- Number needed: 1,200 a year.
- Purpose: the running surface of one roller. Fifteen rollers, 24° apart with axes at 45° to the wheel axis, must together roll as a 152.4 mm wheel.
- Datum: the roller's middle, 66.7 mm from the wheel axis.
- It sits on a nylon core 11 mm across and 39.4 mm long, with a 6.2 mm bore. The core has two grooves, 3 mm wide and 9.4 mm across at the bottom, 8 mm either side of the middle.
- Fixed side faces stand 20 mm either side of the middle; the tread mustn't rub on them.
- Load: 250 N radially and 100 N along the axis, on hard dry floors.

The rolling circle sets the shape. A roller at 45° whose middle is 9.5 mm thick in radius needs a barrel curve of 66.7 / cos² 45° + 9.5 = 142.9 mm. Over a length of 38.1 mm it falls from 19 mm across to 16.4 mm.

That length leaves the ends 0.95 mm clear of the side faces with the roller in the middle. The axial load slides the core 0.3 mm, up against one face, and 0.65 mm is left there, so the tread still doesn't rub. It covers about 21 of every 24°, so the wheel dips by well under 0.1 mm as one roller hands over to the next.

I mould TPU straight over the core: it grips, wears well and gives a little. With 1,200 a year and a curve that must repeat, a mould is worth having. It parts through the axis, where the barrel is widest, and a mandrel keeps the core from collapsing.

The wall is 4 mm in the middle and 2.7 mm at the ends. TPU in the two grooves holds it against the axial load. The end edges are rounded to 1 mm.

CAD program (CadQuery, mm):

```python
"""Roller tread."""

import math
import cadquery as cq

WHEEL_D = 152.4
ROLLER_ANGLE = 45
ROLLER_D, ROLLER_L = 19, 38.1
CORE_D, CORE_L = 11, 39.4
CORE_GROOVE_D, CORE_GROOVE_W, CORE_GROOVE_PITCH = 9.4, 3, 16  # keys the tread


def make_roller_core():
    core = cq.Workplane("XY").cylinder(CORE_L, CORE_D / 2)
    for k in (-1, 1):
        groove = (
            cq.Workplane("XY", origin=(0, 0, k * CORE_GROOVE_PITCH / 2))
            .circle(CORE_D)
            .circle(CORE_GROOVE_D / 2)
            .extrude(CORE_GROOVE_W / 2, both=True)
        )
        core = core.cut(groove)
    return core


def roller_envelope():
    """Half the section of a barrel that rolls on the wheel's circle."""
    bow = (WHEEL_D / 2 - ROLLER_D / 2) / math.cos(math.radians(ROLLER_ANGLE)) ** 2 + ROLLER_D / 2
    end = ROLLER_D / 2 - bow + math.sqrt(bow**2 - (ROLLER_L / 2) ** 2)
    return (
        cq.Sketch()
        .arc((end, -ROLLER_L / 2), (ROLLER_D / 2, 0), (end, ROLLER_L / 2))
        .segment((end, ROLLER_L / 2), (0, ROLLER_L / 2))
        .segment((0, ROLLER_L / 2), (0, -ROLLER_L / 2))
        .segment((0, -ROLLER_L / 2), (end, -ROLLER_L / 2))
        .assemble()
        .vertices(">X")
        .fillet(1)
        .reset()
    )


tread = (
    cq.Workplane("XZ")
    .placeSketch(roller_envelope())
    .revolve(360, (0, 0, 0), (0, 1, 0))
    .cut(make_roller_core())
)

result = tread
```
